This part carries a propeller's fixed axle above a small aircraft engine and lets the drive belt be tensioned. Taking the crank's axis at the engine's rear face as datum, the face has M8 threads 52 mm either side, at 35 mm below and 62 mm above; a 32 mm crankshaft passes through the middle, and the pulleys start 20 mm behind the face. The axle's mean position is 200 mm above the crank, with 10 mm of travel each way: it has a 25 mm shank, a 42 mm collar behind, an M20 nut with a 37 mm washer in front, and an M6 cross thread 6.35 mm ahead of the collar. The belt pulls the axle towards the crank with about 2.4 kN, 40 mm behind the engine's face, and the propeller pushes it forwards with 630 N. The propeller's 2.9 kg hang 275 mm behind the engine's face, and weigh double in a landing at 2 g. It runs warm, with steady vibration. Ten a year.

With 20 mm between engine and pulleys, and a collar to fit in as well, a flat plate is the natural form. I laser-cut it from 12.7 mm 6061-T6, which puts the axle's cross thread at mid-thickness.

The axle sits in an upright slot 25.2 mm wide and 45 mm high, which gives the 10 mm of travel each way. A 6.6 mm hole drilled down from the top edge takes an M6 screw into the axle, so turning it draws the axle up and tightens the belt. The top edge is 19.5 mm above the slot, to carry that screw's head.

The belt pulls about 34 mm behind the plate's middle: 2.4 kN makes 81 N m. The propeller hangs about 269 mm behind it, and in a landing at 2 g its weight adds 15 N m the same way. Beside the slot some 61 mm of width remains, and under these 96 N m the stress is about 59 MPa.

A 44 mm hole clears the crankshaft by 6 mm all round. The tapered window between crank and slot saves weight, and the outline narrows towards the top.

The model, in build123d:

```python
"""Drive plate. y is up. A screw through its top draws the axle up the slot, to tension the belt."""

import math
from build123d import *

CLEAR = {3: 3.4, 4: 4.5, 5: 5.5, 6: 6.6, 8: 9, 10: 11}
PLATE_12 = 12.7
CRANK_Z = 930
PUSHER_Z = 1130
DRIVE_PLATE_T, DRIVE_SCREWS = PLATE_12, ((-52, -35), (52, -35), (-52, 62), (52, 62))
BELT_TRAVEL = 10
DRIVE_PLATE_TOP = 42


def flat(face):
    return face if face.normal_at().Z > 0 else -face


def rounded(*corners):
    """A face through corners (x, y), or (x, y, radius)."""
    points, edges, ends = [Vector(c[0], c[1]) for c in corners], [], []
    for k, corner in enumerate(points):
        radius = corners[k][2] if len(corners[k]) > 2 else 0
        back, on = (points[k - 1] - corner).normalized(), (points[(k + 1) % len(points)] - corner).normalized()
        half = math.radians(back.get_angle(on)) / 2
        ends.append([corner + way * (radius / math.tan(half)) for way in (back, on)])
        if radius:
            edges.append(Edge.make_three_point_arc(ends[-1][0], corner + (back + on).normalized() * (radius / math.sin(half) - radius), ends[-1][1]))
    edges += [Edge.make_line(ends[k - 1][1], ends[k][0]) for k in range(len(ends)) if (ends[k - 1][1] - ends[k][0]).length > 1e-6]
    return flat(Face(Wire(edges)))


def pane(x0, x1, y0, y1, radius=0):
    return rounded((x0, y0, radius), (x1, y0, radius), (x1, y1, radius), (x0, y1, radius))


def around(x, y, wide, high, radius=0):
    return pane(x - wide / 2, x + wide / 2, y - high / 2, y + high / 2, radius)


def disc(x, y, d):
    return Face(Wire.make_circle(d / 2, Plane((x, y, 0))))


def rod(at, along, d, length):
    return Solid.make_cylinder(d / 2, length, Plane(at, z_dir=along))


def cut_out(*faces):
    add(list(faces), mode=Mode.SUBTRACT)


def holes(d, points):
    cut_out(*(disc(x, y, d) for x, y in points))


def bore(at, along, d, depth):
    add(rod(at, along, d, depth), mode=Mode.SUBTRACT)


SHAFTS = PUSHER_Z - CRANK_Z

top = SHAFTS + DRIVE_PLATE_TOP
with BuildPart() as part:
    with BuildSketch():
        add(rounded((-68, -52, 14), (68, -52, 14), (68, 85, 40), (34, top, 25), (-34, top, 25), (-68, 85, 40)))
        cut_out(disc(0, 0, 44), around(0, SHAFTS, 25.2, 25 + 2 * BELT_TRAVEL, 12.5), rounded((-32, 50, 12), (32, 50, 12), (18, 155, 12), (-18, 155, 12)))
        holes(CLEAR[8], DRIVE_SCREWS)
    extrude(amount=DRIVE_PLATE_T)
    bore((0, top, DRIVE_PLATE_T / 2), (0, -1, 0), CLEAR[6], DRIVE_PLATE_TOP)

result = part.part
```
